Please design the rear cover of a robot joint, 1,200 a year. It closes a barrel 97 mm outside and 89 mm inside, whose rim leans 15.5° to a square cut; the barrel is longest at the bottom. Measure rearward from the point where the rim's plane crosses the axis.

Four standoffs end 21.7 mm behind that point, on a 76 mm circle at 45° to the vertical, each with an M3 thread 4.5 mm deep. The screws are self-sealing M3 x 6 button heads, 5.7 mm across, with an O-ring under the head. Boards and leads fill a space 88.5 mm in diameter and reach 25.0 mm back; behind the standoffs' ends they keep 10 mm from each standoff's axis. A foam ring, 3 mm thick and 89.6 to 96.4 mm across, lies on the rim and must be squeezed by a third.

Operators push on the end with up to 200 N. The room has dust and oil mist. The cover is visible, and dealers take it off for service.

A leaning rim, screw seats and a visible skin in one piece suit injection moulding, and PC-ABS is tough enough for hands and knocks. The mould opens along the axis, so the sides have 1.2° of draft and the screw bosses 2°.

The inside ends 29.4 mm back, 4.4 mm clear of the leads, and is 89.2 mm across at the rear. With a 2.2 mm wall the outside there is 93.6 mm.

At the seam the skin swells to a 100.4 mm lip. It laps the barrel by 0.9 mm with about 0.4 mm of play. Behind it, a ledge stands 2.1 mm from the rim along the axis, which is 2.0 mm square to the foam and squeezes the outer 2.4 mm of its 3.4 mm width by a third; the inner 1.0 mm lies free under a hollow. A swell that runs out gently over 10 mm would leave up to 3.7 mm of plastic between the ledge and the outside, against 2.2 mm in the walls, and likely sink marks on the visible skin. So the outside comes in by a short shoulder right behind the ledge, and the plastic there is at most 2.7 mm thick.

Four hollow bosses rest on the standoffs, so a central 200 N push puts 50 N on each. The end itself is soft: as a disc 89.2 mm across, held firmly all round, with a modulus of 2,300 MPa, it bows about 3.3 mm at the middle. With only 0.4 mm of room it would press on the leads; with 4.4 mm it stays 1.1 mm clear of them. This makes the joint 4 mm longer. The bosses' floors are 2.2 mm thick like the walls, to avoid sink marks, and a 1.3 mm rib ties each to the side. The screw heads sit in wells.

The model, in FreeCAD:

```python
"""Cap. z runs rearward along the axis and +y is up.

z = 0 is where the plane of the lip's front edge, here called the seam, crosses the axis: 0.9 in front of the
brief's point on the rim's plane. Names that end in _X count from the joint's own zero, 36 in front of the seam.
"""

import math
import FreeCAD as App
import Part
from FreeCAD import Vector

LEAD_IN = 0.5
EDGE = 0.3
M3_CLEAR = 3.4
SEAM_X = 36  # where the slanted seam crosses the axis
SEAM_LEAN = 15.5
LIP_LAP = 0.9  # the barrel reaches this far into the cap
CAP_X = 68.5  # 4.4 of room before the leads, as the end bows 3.3 under a hand
CAP_D = 93.6  # at the rear face
CAP_DRAFT = 1.2
CAP_WALL = 2.2
CAP_EDGE_R = 3
LIP_ROWS = ((0, 100.4), (2.5, 100.2), (3.8, 99.8), (4.5, 98.4), (5, 95.6), (7.5, 93.6))  # distance behind the seam, diameter; the short shoulder keeps the plastic over the ledge thin
LIP_BORE = 97.6
LIP_HOLLOW = ((91.6, 0), (88.6, 7))  # thins the wall behind the lip: diameter, distance from the ledge
BOSS_D = 10  # screw bosses and their wells
BOSS_WELL = 6.4
BOSS_FLOOR = 2.2
BOSS_DRAFT = 2
BOSS_RIB = 1.3
GASKET_GAP = 2.1
BEARING = (30, 42, 7)  # thin section 6806-2RZ C3: bore, outside, width
REAR_BEARING_X = 2
REAR_FACE_X = REAR_BEARING_X + BEARING[2]
PILLAR = (4, 7, 25, 6, 10)  # thread, across flats, length, stud, depth of the inner thread
STANDOFF = (3, 5.5, 6, 5, 4.5)
STACK_PCD = 76
STACK_CLOCK = 45
BOARD_T = 1.6
PLATE_T = 5.7
FOOT = (8, 3)  # on the pillars
POST = (7, 0.8)
GUARD_T = 1.5
PLATE_X = REAR_FACE_X + PILLAR[2]
PLATE_TOP_X = PLATE_X + FOOT[1] + PLATE_T
DRIVE_BOARD_X = PLATE_TOP_X + POST[1]
BOARD_TOP_X = DRIVE_BOARD_X + BOARD_T
GUARD_X = BOARD_TOP_X + STANDOFF[2]
BOSS_X = GUARD_X + GUARD_T + STANDOFF[2]
LEAN = math.radians(SEAM_LEAN)


def slanted(z):
    """A plane parallel to the seam, in the cap's coordinates."""
    return App.Placement(Vector(0, 0, z), App.Rotation(Vector(1, 0, 0), -SEAM_LEAN))


def slanted_rim(z, d):
    """The ellipse in which that plane cuts a cylinder of diameter d."""
    plane = slanted(z)
    major = plane.multVec(Vector(0, d / 2 / math.cos(LEAN), 0))
    minor = plane.multVec(Vector(-d / 2, 0, 0))
    return Part.Wire([Part.Ellipse(major, minor, Vector(0, 0, z)).toShape()])


def behind(z):
    """A block that fills the space behind that plane."""
    size = 4 * CAP_D
    block = Part.makeBox(size, size, size, Vector(-size / 2, -size / 2, 0))
    return block.transformed(slanted(z).toMatrix())


def at_screws(shape):
    """Copies of a shape at the four screws, its +x pointing outward."""
    moved = shape.translated(Vector(STACK_PCD / 2, 0, 0))
    return [moved.rotated(Vector(0, 0, 0), Vector(0, 0, 1), STACK_CLOCK + 90 * i) for i in range(4)]


CAP_L = CAP_X - SEAM_X
LEDGE_Z = LIP_LAP + GASKET_GAP


def cap_cone(wall, front):
    """The cap's body less a wall, from z = front to its rounded rear."""
    r, rear = CAP_D / 2 - wall, CAP_L - wall
    front_r = r + (CAP_L - front) * math.tan(math.radians(CAP_DRAFT))
    cone = Part.makeCone(front_r, r, rear - front, Vector(0, 0, front))
    rim = [e for e in cone.Edges if abs(e.CenterOfMass.z - rear) < 0.01]
    return cone.makeFillet(max(CAP_EDGE_R - wall, CAP_WALL / 2), rim)


def cap_skin():
    """The outside of the cap, with the wells of its screws; z = 0 is the middle of the seam."""
    body, well_z = cap_cone(0, -CAP_L), BOSS_X - SEAM_X + BOSS_FLOOR
    flare = (CAP_L - well_z) * math.tan(math.radians(BOSS_DRAFT))
    well = Part.makeCone(BOSS_WELL / 2, BOSS_WELL / 2 + flare, CAP_L - well_z, Vector(0, 0, well_z))
    lip = Part.makeLoft([slanted_rim(*row) for row in LIP_ROWS], True, True)
    skin = body.common(behind(LEDGE_Z / 2)).fuse(lip).removeSplitter()
    return skin.cut(at_screws(well)).removeSplitter()


def cap_room():
    """The inside of the cap, with the pins that form its screw holes."""
    cone, boss_z = cap_cone(CAP_WALL, -CAP_L), BOSS_X - SEAM_X
    slope = math.tan(math.radians(BOSS_DRAFT))
    height = CAP_L - boss_z
    boss = Part.makeCone(BOSS_D / 2, BOSS_D / 2 + height * slope, height, Vector(0, 0, boss_z))

    # rib to the side wall
    ends = []
    for z, grow in ((boss_z + LEAD_IN, 0), (CAP_L, (height - LEAD_IN) * slope)):
        x0, x1, y = -grow, BOSS_D + grow, BOSS_RIB / 2 + grow
        ends.append(Part.makePolygon([
            Vector(x0, -y, z), Vector(x1, -y, z), Vector(x1, y, z), Vector(x0, y, z), Vector(x0, -y, z),
        ]))
    boss = boss.fuse(Part.makeLoft(ends, True, True)).removeSplitter()

    room = cone.common(behind(LEDGE_Z / 2))
    room = room.fuse(Part.makeLoft([slanted_rim(0, LIP_BORE + EDGE), slanted_rim(LEDGE_Z, LIP_BORE)], True))
    room = room.removeSplitter()
    room = room.fuse(Part.makeLoft([slanted_rim(LEDGE_Z + z, d) for d, z in LIP_HOLLOW], True))
    room = room.removeSplitter()
    room = room.cut(at_screws(boss)).removeSplitter()
    pin = Part.makeCone(M3_CLEAR / 2 + 0.1, M3_CLEAR / 2, BOSS_FLOOR, Vector(0, 0, boss_z))
    return room.fuse(at_screws(pin)).removeSplitter()


def make_cap():
    return cap_skin().cut(cap_room()).removeSplitter()


result = make_cap()
Part.show(result)
```
